A robot's shoulder turns on its base and carries the upper arm between two supports. Take z as the turning axis, with the robot's foot at z 0 and x forward. A reducer ring 110 mm across seats upward at z 200 by twelve M4 on 102 mm, with a 47 × 7 mm bearing and a 27 mm cable tube above it. A 140 × 7 mm lip seal closes the gap to the base, whose top is at z 164; the base's stop tongue stands 82 to 88 mm left of the axis, up to z 179.5. The arm's axis crosses at x 50, z 330. The arm is 140 mm wide there, of 59 mm radius, and swings 100° back and 145° forward. On its left is another such reducer with a 66 mm pilot, centred by an 84 mm cap that four M4 hold on 75 mm; on its right an 80 mm hollow trunnion, held by six M4 on 89 mm, passes the cables. Torque peaks at 127 N m about z and 204 N m about the arm's axis. Washed down; 4,000 a year.

Two axes at right angles, a cable room between them and 4,000 a year point to a hollow casting. It is A356, gravity die-cast over sand cores because the room has no straight way out, then milled on its seats.

The cheeks stand 143 mm apart as cast, 1.5 mm clear of the arm on each side. The left one's reducer seat is milled 1 mm from the arm, and is 9 mm thick under the reducer's screws. Each cheek is rounded at 60 mm about the arm's axis, to take in the 110 mm ring. A second lobe of 52 mm radius lies 96 mm down the cheek, which leans 22° back toward the turning axis. The floor between the cheeks falls away in front and behind, so the arm can swing down both ways.

The skirt ends at z 165, 1 mm above the base. The seat of the rear stop bolt leans back 17°, so that the arm meets the bolt squarely; a urethane buffer has a shallow seat on the front slope. The hole for the stop bolt on the right of the skirt is 12 mm deep with the drill's point. The plain wall of 11.5 mm would let it break into the room above the lip seal, and only the thread would keep wash water out. A boss 12 mm across therefore thickens the wall to 14 mm from inside, which leaves 2 mm beyond the drill. A bore 9 mm deep before the drill's point, with a bottoming tap, would do without the boss, but leave only 1 mm, which a shifted sand core can use up. Both cheeks are open outward, with faced rims for covers.

The model, in FreeCAD:

```python
"""Shoulder. J1 is its turning axis, J2 the arm's axis; J3 to J6 lie further out."""

import math

import FreeCAD as App
import Part
from FreeCAD import Vector

J2_AHEAD = 50
J2_HEIGHT = 330
DRAFT = 1.5
STOCK = 1.5
LEAD_IN = 0.5
SLIP = 0.04
PITCH = {2: 0.4, 2.5: 0.45, 3: 0.5, 4: 0.7, 5: 0.8, 6: 1, 8: 1.25, 10: 1}  # M10 is a fine thread
TAP_DRILL = {2.5: 2.05, 3: 2.5, 4: 3.3, 5: 4.2, 6: 5, 8: 6.8, 10: 9}
CLEARANCE = {2.5: 2.9, 3: 3.4, 4: 4.5, 5: 5.5, 10: 11}
DRILL_POINT = 0.3  # length of a drill's cone, in diameters
MARK = 2  # width of the zero notches: a blade lies in both of a pair when their joint is at 0
STOP_HEAD, STOP_THREAD = (14, 10), (6, 7)  # a stop bolt, with its head jacketed in urethane
REDUCERS = {
    "J1": {"ring": 110, "ring_circle": 102, "ring_screws": 12, "screw": 4},
    "J2": {"ring": 110, "ring_circle": 102, "ring_screws": 12, "screw": 4, "pilot": 66},
}
BEARINGS = {"6807": (35, 47, 7), "6816": (80, 100, 10)}
SEALS = {"J1 seal": (120, 140, 7)}


def polar(radius, angle, centre=(0, 0)):
    return centre[0] + radius * math.cos(math.radians(angle)), centre[1] + radius * math.sin(math.radians(angle))


def ring_of(circle, count, first=None):
    """Even places on a circle; unless told, they straddle the x axis."""
    return [polar(circle / 2, (180 / count if first is None else first) + 360 * k / count) for k in range(count)]


BASE_TOP = 164
COLUMN_TOP_R = 80
J1_FACE_Z = 200
J1_BOLT_Z = 176.5
SHOULDER_LOBES, SHOULDER_LEAN = {"head": 60, "foot": 52, "span": 96, "waist": 110}, 22
SHOULDER_GAP, SHOULDER_FLOOR, SHOULDER_SEAT, SHOULDER_FACE = 71, 76, 80, 90
SKIRT_Z = BASE_TOP + 1
BOWL = [(SKIRT_Z - STOCK, 80, 80, 2), (176, 80, 80, 2), (191, 80, 81, 2.1), (207, 81, 84, 2.7), (224, 82, 87, 3.4), (242, 82, 88, 3.7), (266, 82, 87, 3.7)]  # z, front, side, fullness of the front
SADDLE = [(-90, 202, 60, 0), (-70, 216, 60, 0), (-50, 230, 60, 0), (-30, 242, 60, 0), (-10, 251, 60, 0), (10, 254, 66, 0), (30, 243, 66, 0.4), (50, 219, 52, 0.75), (70, 193, 28, 0.75), (90, 167, 10, 0.75)]
BOWL_EDGE = 4
CHAMBER_FOOT, CHAMBER_TOP, REAR_FLARE, REAR_WEB = (71, 198), 260, (76, 222), 7  # behind J1 the room flares with the bowl, from one radius and z to the other, and leaves this web at each cheek
DENT, DENT_AT, DENT_TILT = (18, 36, 1), (231.4, 40), 51  # the shallow seat of the J2 buffer in the front slope: its size, z and x
BUFFER_SCREWS = [(0, 13), (0, -13)]
J2_REAR_STOP, J1_GREASE, J1_GREASE_X, REAR_TILT = (226.5, -58), (237, -35), -29.5, 17  # z and x of stop bolt and plug, which lean back so that the arm meets the bolt squarely
LUGS, LUG_D = [(53, 192), (-22, 192)], 17  # for the transport brackets
SCREW_INSET, RIM = 5.5, 5
SHOULDER_SCREWS = [
    *(polar(SHOULDER_LOBES["head"] - SCREW_INSET, a) for a in (75, 135, -135, -75)),
    *(polar(SHOULDER_LOBES["foot"] - SCREW_INSET, a, (SHOULDER_LOBES["span"], 0)) for a in (-105, 0, 105)),
]
J2_CAP = {"d": 84, "circle": 75, "screw": 4, "count": 4}
J2_TRUNNION = {"d": 98, "circle": 89, "screw": 4, "count": 6}
J1_TUBE = {"seat": 27, "seat_length": 10}
SHORT_REACH = 26


def top(z, x=0, tilt=0):
    return App.Placement(Vector(x, 0, z), App.Rotation(Vector(0, 1, 0), tilt))


def under(z, x=0):
    return App.Placement(Vector(x, 0, z), App.Rotation(Vector(1, 0, 0), 180))


LEFT, RIGHT = 1, -1


def flank(side, y, x=0, z=0):
    return App.Placement(Vector(x, side * y, z), App.Rotation(Vector(1, 0, 0), -90 * side))


def shoulder_cheek(side, y):
    """On the J2 axis, with x down the cheek."""
    lean = App.Rotation(Vector(0, 1, 0), 90 + SHOULDER_LEAN)
    return App.Placement(Vector(J2_AHEAD, side * y, J2_HEIGHT), lean * App.Rotation(Vector(1, 0, 0), -90 * side))


def shifted(plane, x, y=0, z=0):
    return plane * App.Placement(Vector(x, y, z), App.Rotation())


def offset(plane, distance):
    return shifted(plane, 0, 0, distance)


def turned(profile):
    """A body of revolution about z, from (radius, z) corners."""
    corners = [Vector(r, 0, z) for r, z in profile]
    return Part.Face(Part.makePolygon(corners + corners[:1])).revolve(Vector(0, 0, 0), Vector(0, 0, 1), 360)


def prism(wire, plane, height):
    return Part.Face(wire).extrude(Vector(0, 0, height)).transformed(plane.toMatrix())


def crosswise(profile, reach):
    """A prism along y, as far to the left as to the right, from (x, z) corners."""
    corners = [Vector(x, -reach, z) for x, z in profile]
    return Part.Face(Part.makePolygon(corners + corners[:1])).extrude(Vector(0, 2 * reach, 0))


def drafted_disc(d, plane, height, angle):
    """A round pad that narrows as it rises from the plane."""
    cone = Part.makeCone(d / 2, d / 2 - height * math.tan(math.radians(angle)), height)
    return cone.transformed(plane.toMatrix())


def disc(d, at=(0, 0)):
    return Part.Wire(Part.makeCircle(d / 2, Vector(at[0], at[1], 0)))


def round_ended(length, width):
    r = width / 2
    x = length / 2 - r
    return Part.Wire([
        Part.makeLine(Vector(-x, -r, 0), Vector(x, -r, 0)),
        Part.Arc(Vector(x, -r, 0), Vector(x + r, 0, 0), Vector(x, r, 0)).toShape(),
        Part.makeLine(Vector(x, r, 0), Vector(-x, r, 0)),
        Part.Arc(Vector(-x, r, 0), Vector(-x - r, 0, 0), Vector(-x, -r, 0)).toShape(),
    ])


def lobed(lobes, inset=0):
    """A cheek's outline: the head at the origin, the foot along x."""
    head, foot, waist = lobes["head"] - inset, lobes["foot"] - inset, lobes["waist"] + inset
    span = lobes["span"]
    far = Vector(span, 0, 0)
    x = (span**2 + (head + waist) ** 2 - (foot + waist) ** 2) / (2 * span)
    centre = Vector(x, math.sqrt((head + waist) ** 2 - x**2), 0)
    to_head = centre * (-1 / (head + waist))
    to_foot = (far - centre) * (1 / (foot + waist))
    a, b = centre + to_head * waist, centre + to_foot * waist
    middle = centre + (to_head + to_foot).normalize() * waist
    a2, b2, middle2 = (Vector(p.x, -p.y, 0) for p in (a, b, middle))
    return Part.Wire([
        Part.Arc(a, middle, b).toShape(),
        Part.Arc(b, Vector(span + foot, 0, 0), b2).toShape(),
        Part.Arc(b2, middle2, a2).toShape(),
        Part.Arc(a2, Vector(-head, 0, 0), a).toShape(),
    ])


def drafted_cheek(side, y, height):
    """The cheek's pad, which narrows as it rises."""
    foot = lobed(SHOULDER_LOBES, -0.5)
    head = lobed(SHOULDER_LOBES, -0.5 + height * math.tan(math.radians(DRAFT)))
    head.translate(Vector(0, 0, height))
    return Part.makeLoft([foot, head], True, True).transformed(shoulder_cheek(side, y).toMatrix())


def opening(side, y, height):
    """The way into a casting: its rim runs round a boss at each cover screw."""
    plane = shoulder_cheek(side, y)
    bosses = [prism(disc(2 * SCREW_INSET, screw), offset(plane, -1), height + 2) for screw in SHOULDER_SCREWS]
    return prism(lobed(SHOULDER_LOBES, RIM), plane, height).cut(bosses)


def placed(tool, plane, points=((0, 0),)):
    return [tool.transformed(shifted(plane, *point).toMatrix()) for point in points]


def face(plane):
    """All that stands above the plane is milled off."""
    return placed(Part.makeBox(1200, 1200, 30, Vector(-600, -600, 0)), plane)


def seat(plane, d, depth):
    """An H7 bore with a lead-in."""
    r = d / 2
    return placed(turned([(0, 0), (r + LEAD_IN, 0), (r, -LEAD_IN), (r, -depth), (0, -depth)]), plane)


def sliding_seat(plane, size):
    """For a bearing that comes pressed on its shaft."""
    _, d, width = BEARINGS[size]
    return seat(plane, d + SLIP / 2, width)


def window(plane, length, width, radius, depth):
    box = Part.makeBox(length, width, depth, Vector(-length / 2, -width / 2, -depth))
    corners = [e for e in box.Edges if abs(e.Vertexes[0].Z - e.Vertexes[1].Z) > depth / 2]
    return placed(box.makeFillet(radius, corners), plane)


def zero_mark(plane, length, depth):
    """Round-ended, along the plane's x."""
    return [prism(round_ended(length, MARK), plane, -depth)]


def holes(plane, points, d, depth):
    r = d / 2
    return placed(turned([(0, 0), (r, 0), (r, -depth), (0, -depth - DRILL_POINT * d)]), plane, points)


def sinks(plane, points, d, depth):
    """Counterbores and spot faces."""
    return placed(Part.makeCylinder(d / 2, depth, Vector(0, 0, -depth)), plane, points)


def recess(plane, d, depth):
    return sinks(plane, [(0, 0)], d, depth)


def taps(plane, points, size, depth):
    r, drill = size / 2, TAP_DRILL[size]
    end = depth + 2 * PITCH[size]
    tool = turned([(0, 0), (r, 0), (r, -depth), (drill / 2, -depth), (drill / 2, -end), (0, -end - DRILL_POINT * drill)])
    return placed(tool, plane, points)


def stop_thread(plane):
    d, length = STOP_THREAD
    return taps(plane, [(0, 0)], d, length + 1.5 * PITCH[d])


def ring_screws(joint):
    return ring_of(REDUCERS[joint]["ring_circle"], REDUCERS[joint]["ring_screws"], 0 if joint == "J2" else None)


def flange_screws(flange):
    return ring_of(flange["circle"], flange["count"])


def full(angle, power):
    """A point of the unit superellipse: power 2 is a circle, more is squarer."""
    x, y = polar(1, angle)
    reach = (abs(x) ** power + abs(y) ** power) ** (-1 / power)
    return x * reach, y * reach


def roof(drop):
    """All that lies above the shoulder's floor, which falls away to the front and rear to let the arm swing."""
    return [*((x, z - drop) for x, z, _, _ in SADDLE), (SADDLE[-1][0], 300), (SADDLE[0][0], 300)]


def shoulder_skin():
    sections = []
    for x, floor, flat, bank in SADDLE:
        points = [Vector(x, y, floor + bank * 4 * math.log1p(math.exp((abs(y) - flat) / 4))) for y in range(-100, 101, 10)]
        floor_line = Part.BSplineCurve()
        floor_line.interpolate(points)
        sides = Part.makePolygon([points[-1], Vector(x, 100, 330), Vector(x, -100, 330), points[0]])
        sections.append(Part.Wire([floor_line.toShape(), *sides.Edges]))
    saddle = Part.makeLoft(sections, True, False, False, 8)

    sections = []
    for z, ahead, side, power in BOWL:
        rim = [full(a, power if abs(a) < 90 else 2) for a in range(-180, 180, 15)]
        curve = Part.BSplineCurve()
        curve.interpolate([Vector(x * (ahead if x > 0 else COLUMN_TOP_R), y * side, z) for x, y in rim], PeriodicFlag=True)
        sections.append(Part.Wire([curve.toShape()]))
    shoulder = Part.makeLoft(sections, True, False, False, 8).cut(saddle)
    shoulder = shoulder.makeFillet(BOWL_EDGE, [e for e in shoulder.Edges if min(v.Z for v in e.Vertexes) > SKIRT_Z])

    pads = [drafted_disc(STOP_HEAD[0] + 1, offset(J2_BOLT, -10), 10 + STOCK, 3)]
    for side in (LEFT, RIGHT):
        pads.append(drafted_cheek(side, SHOULDER_GAP + 0.5, SHOULDER_FACE + STOCK - SHOULDER_GAP - 0.5))
        for x, z in LUGS:
            pads.append(drafted_disc(LUG_D + 7, flank(side, 48, x, z), SHOULDER_FACE + 1 - 48, 5))
    pads.append(prism(disc(REDUCERS["J2"]["ring"] + 2), shoulder_cheek(LEFT, SHOULDER_GAP - STOCK), 3))
    return shoulder.fuse(pads)


def shoulder_core():
    width = 2 * (SHOULDER_FLOOR - REAR_WEB)
    chamber = turned([CHAMBER_FOOT, REAR_FLARE, (REAR_FLARE[0], CHAMBER_TOP), (CHAMBER_FOOT[0], CHAMBER_TOP)])
    chamber = chamber.common(Part.makeBox(COLUMN_TOP_R, width, CHAMBER_TOP, Vector(-COLUMN_TOP_R, -width / 2, 0)))
    chamber = chamber.fuse(turned([(0, 217), (26, 217), (29, 206), (42, 206), (45, 216), (57, 216), (61, 198), CHAMBER_FOOT, (72, CHAMBER_TOP), (0, CHAMBER_TOP)]))
    chamber = chamber.cut(crosswise(roof(8), 110))

    room = turned([(0, SKIRT_Z - 10), (68, SKIRT_Z - 10), (68, 178), (63, 188), (53, 190), (53, J1_FACE_Z - 2), (10, J1_FACE_Z - 2), (10, 220), (0, 220)])
    passage = crosswise([(-24, 218), (36, 218), (16, 246), (-11, 246)], SHOULDER_SEAT)
    passage = passage.makeFillet(7, [e for e in passage.Edges if abs(e.Length - 2 * SHOULDER_SEAT) < 1e-6])
    spaces = [chamber, passage]
    for side in (LEFT, RIGHT):
        web = prism(disc(2 * SHOULDER_LOBES["head"] - 4), shoulder_cheek(side, SHOULDER_GAP), SHOULDER_SEAT + STOCK - SHOULDER_GAP)
        spaces.append(opening(side, SHOULDER_FLOOR, 25).cut(web))
        spaces.append(prism(disc(REDUCERS["J2"]["pilot"] - 4), shoulder_cheek(side, SHOULDER_GAP - 6), 25))
    room = room.fuse(spaces)

    bosses = [prism(disc(12), offset(boss, STOCK), -14) for boss in (SHOULDER_TIE, SHOULDER_EARTH)]
    bosses.append(prism(disc(12), J1_BOLT, -14))  # a boss that keeps the stop bolt's drill out of the room above the seal
    bosses.append(prism(disc(12), J2_BOLT, -22))
    bosses.append(prism(round_ended(16, 10), top(J1_GREASE[0], J1_GREASE_X - 3), -34))
    bosses += [prism(disc(9, screw), BUFFER_SEAT, -12) for screw in BUFFER_SCREWS]
    return room.cut(bosses)


SHOULDER_TIE = flank(RIGHT, SHOULDER_FLOOR + 8, SHORT_REACH + 7, 238)
SHOULDER_EARTH = flank(RIGHT, SHOULDER_FLOOR + 8, 38, 221)
BUFFER_SEAT = offset(top(*DENT_AT, DENT_TILT), -DENT[2])
J2_BOLT, J1_PLUG = (top(*at, -REAR_TILT) for at in (J2_REAR_STOP, J1_GREASE))
J1_BOLT = flank(RIGHT, COLUMN_TOP_R - 0.5, 0, J1_BOLT_Z)


def cheek_cuts(joint, cheek, gap, level, rim, carrier, trunnion, bore):
    """A fork: the left cheek takes the reducer's outer ring and the carrier that centres it, the right one a trunnion."""
    gear, left, right = REDUCERS[joint], cheek(LEFT, level), cheek(RIGHT, level)
    return [
        *recess(cheek(LEFT, rim), carrier["d"] + 1, rim - level),  # carrier flange
        *seat(left, gear["pilot"], level - gap + 2),  # carrier pilot
        *recess(cheek(LEFT, gap), gear["ring"] + 3, 2 * STOCK),  # outer ring, on the far side of the wall
        *sinks(cheek(LEFT, rim), ring_screws(joint), 2 * gear["screw"], rim - level),  # outer ring
        *holes(left, ring_screws(joint), CLEARANCE[gear["screw"]], level - gap + 2),  # outer ring
        *taps(left, flange_screws(carrier), carrier["screw"], level - gap + 2),  # carrier
        *recess(cheek(RIGHT, rim), trunnion["d"] + 1, rim - level),  # trunnion flange
        *seat(right, bore, level - gap + 1),  # trunnion pilot
        *taps(right, flange_screws(trunnion), trunnion["screw"], level - gap + 2),  # trunnion
    ]


def shoulder_cuts():
    gear = REDUCERS["J1"]
    cuts = face(under(SKIRT_Z))  # skirt
    for side in (LEFT, RIGHT):
        cuts += [
            *face(shoulder_cheek(side, SHOULDER_FACE)),  # cover face
            *taps(shoulder_cheek(side, SHOULDER_FACE), SHOULDER_SCREWS, 4, 9),  # cover
            *taps(flank(side, SHOULDER_FACE), [(x, -side * z) for x, z in LUGS], 6, 10),  # transport lugs
        ]
    notch = App.Rotation(Vector(0, 1, 0), 90) * App.Rotation(Vector(0, 0, 1), 90)
    return cuts + [
        *seat(under(SKIRT_Z), *SEALS["J1 seal"][1:]),  # J1 seal
        *recess(under(J1_FACE_Z - 12), gear["ring"] + 4, 3),  # mouth of the J1 pilot
        *seat(under(J1_FACE_Z - 9), gear["ring"], 9),  # J1 outer ring
        *sliding_seat(under(J1_FACE_Z), "6807"),  # upper input bearing
        *recess(under(J1_FACE_Z + 7), 42, 1),  # inner ring relief
        *seat(under(J1_FACE_Z + 8), J1_TUBE["seat"], J1_TUBE["seat_length"]),  # guide tube
        *taps(under(J1_FACE_Z), ring_screws("J1"), gear["screw"], 9.5),  # J1 outer ring
        *cheek_cuts("J2", shoulder_cheek, SHOULDER_GAP, SHOULDER_SEAT, SHOULDER_FACE, J2_CAP, J2_TRUNNION, BEARINGS["6816"][0]),
        *tie_cuts(SHOULDER_TIE),  # cable bracket
        *tie_cuts(SHOULDER_EARTH),  # earth screw
        *recess(offset(J1_BOLT, 2), STOP_HEAD[0] + 1, 2),  # J1 stop bolt
        *stop_thread(J1_BOLT),
        *recess(offset(J2_BOLT, 6), STOP_HEAD[0] + 2, 6),  # J2 stop bolt
        *stop_thread(J2_BOLT),
        *window(offset(BUFFER_SEAT, 3), *DENT[:2], 3.5, 3),  # seat of the J2 buffer
        *taps(BUFFER_SEAT, BUFFER_SCREWS, 4, 8.1),  # J2 buffer
        *recess(offset(J1_PLUG, 7), 10.5, 7),  # grease plug
        *plug_cuts(J1_PLUG, 21),
        *holes(under(J1_FACE_Z, J1_GREASE_X), [(0, 0)], TAP_DRILL[4], 19),  # grease way
        *zero_mark(under(SKIRT_Z, -COLUMN_TOP_R - 1), 5, 4),  # J1
        *zero_mark(App.Placement(Vector(J2_AHEAD + SHOULDER_LOBES["head"] + 1, SHOULDER_GAP + 3, J2_HEIGHT), notch), 8, 3),  # J2
    ]


def tie_cuts(plane):
    return recess(offset(plane, 2), 14, 2) + taps(plane, [(0, 0)], 4, 8)


def plug_cuts(plane, depth):
    """The plug's thread and the grease way below it."""
    return taps(plane, [(0, 0)], 5, 7) + holes(plane, [(0, 0)], TAP_DRILL[5], depth)


blank = shoulder_skin()
cuts = shoulder_cuts()
core = shoulder_core()

piece = Part.ShapeUpgrade.UnifySameDomain(blank.cut(core).cut(cuts), True, True, True)
piece.build()

result = piece.shape()
Part.show(result)
```
